- Ties two mast tubes together at the top and carries a chain lift's gearmotor.
- Datum: midway between the tubes, which stand at x = ±95. Each has a cap with M8 threads at (−13, −13) and (13, 13) from its centre.
- Gearbox feet: M6, 54 × 44, centred on (0, 67).
- Chain strands pass at x = ±19.9, y = 10; they measure 8.2 along x and 13.5 along y. No finger may follow them.
- Chain guard: M5 at (±15, −31).
- M12 × 1 limit switches at (−52, 12) and (52, −12); M6 rubber buffers at (−52, −12) and (52, 12).
- Cables leave the tube at x = −95 through a 16 mm bush.
- A cable channel ends below, at x = −127 to −62, with its back at y = −78. It is screwed to an upright tab, 52 × 8, which is welded under the plate at x = −120 to −68, y = −78 to −70.
- Worst load: 1.3 kN down at (0, 10).
- Indoors; 150 a year.

Everything at the top of the mast meets here, so a single flat plate with all holes cut in one set-up keeps chain, gearbox and tubes in line. It is laser-cut from 8 mm S235, galvanised and only then tapped, since the zinc would clog the threads.

As a beam over the 190 mm between the tubes, it sees 1300 × 190 / 4 = 62 N m. Across the middle it is 142 mm wide, so the section modulus is 1515 mm³ and the stress 41 MPa.

The thickness also gives the M12 × 1 switches and M6 buffers 8 mm of thread, without nuts welded on.

Each chain strand has its own opening of 11 × 18 mm. That leaves 1.4 mm beside the link plates and 2.2 mm beyond the pins, and is too narrow for a finger. At one corner the outline runs out to y = −78, to carry the cable channel's tab, which is welded on before galvanising.

CAD program (OpenSCAD, mm):

```openscad
// Head plate.

$fn = 96;

eps = 0.01;

function corners(x, y) = [for (i = [-1, 1], j = [-1, 1]) [i * x, j * y]];

// clearance holes, ISO 273
CLEAR_6 = 6.6;
CLEAR_8 = 9;
TUBE_X = 95;
PLATE_T = 8;
CAP_BOLTS = [[-13, -13], [13, 13]];
CAP_HOLE = 16;
CHANNEL_Y = -78;
HEAD_OUTLINE = [
    [120, -40], [120, 30], [100, 64], [45, 102], [-45, 102],
    [-100, 64], [-125, 30], [-125, CHANNEL_Y], [-62, CHANNEL_Y], [-62, -40]
];
CHAIN_PITCH = 9.525;
SPROCKET_TEETH = 13;
CHAIN_Y = 10;
CHAIN_X = CHAIN_PITCH / sin(180 / SPROCKET_TEETH) / 2;
CHAIN_WAY = [11, 18];  // too narrow for a finger
WORM_Y = 67;
WORM_FEET = corners(27, 22);
GUARD_SCREWS = [[-15, -31], [15, -31]];
MAGNET_AT = [-43, -12];
LIMIT_SWITCHES = [for (way = [-1, 1]) [way * (TUBE_X + MAGNET_AT[0]), way * MAGNET_AT[1]]];
BUFFERS = [for (p = LIMIT_SWITCHES) [p[0], -p[1]]];
BUFFER_THREAD = 6;

function around(centre, points) = [for (p = points) centre + p];

// polygon with inner and outer corners rounded
module outline(points, r) {
    offset(r = r) offset(delta = -r)
        offset(r = -r) offset(delta = r)
            polygon(points);
}

module rectangle(size, r) {
    offset(r = r)
        square([size[0] - 2 * r, size[1] - 2 * r], center = true);
}

module holes(points, d, depth) {
    for (p = points)
        translate([p[0], p[1], -eps])
            cylinder(d = d, h = depth + 2 * eps);
}

difference() {
    linear_extrude(PLATE_T)
        outline(HEAD_OUTLINE, 4);

    for (x = [-CHAIN_X, CHAIN_X])
        translate([x, CHAIN_Y, -eps])
            linear_extrude(PLATE_T + 2 * eps)
                rectangle(CHAIN_WAY, 2);

    holes(concat(around([-TUBE_X, 0], CAP_BOLTS), around([TUBE_X, 0], CAP_BOLTS)), CLEAR_8, PLATE_T);
    holes([[-TUBE_X, 0]], CAP_HOLE, PLATE_T);
    holes(around([0, WORM_Y], WORM_FEET), CLEAR_6, PLATE_T);
    holes(GUARD_SCREWS, 5, PLATE_T);
    holes(LIMIT_SWITCHES, 12, PLATE_T);
    holes(BUFFERS, BUFFER_THREAD, PLATE_T);
}
```
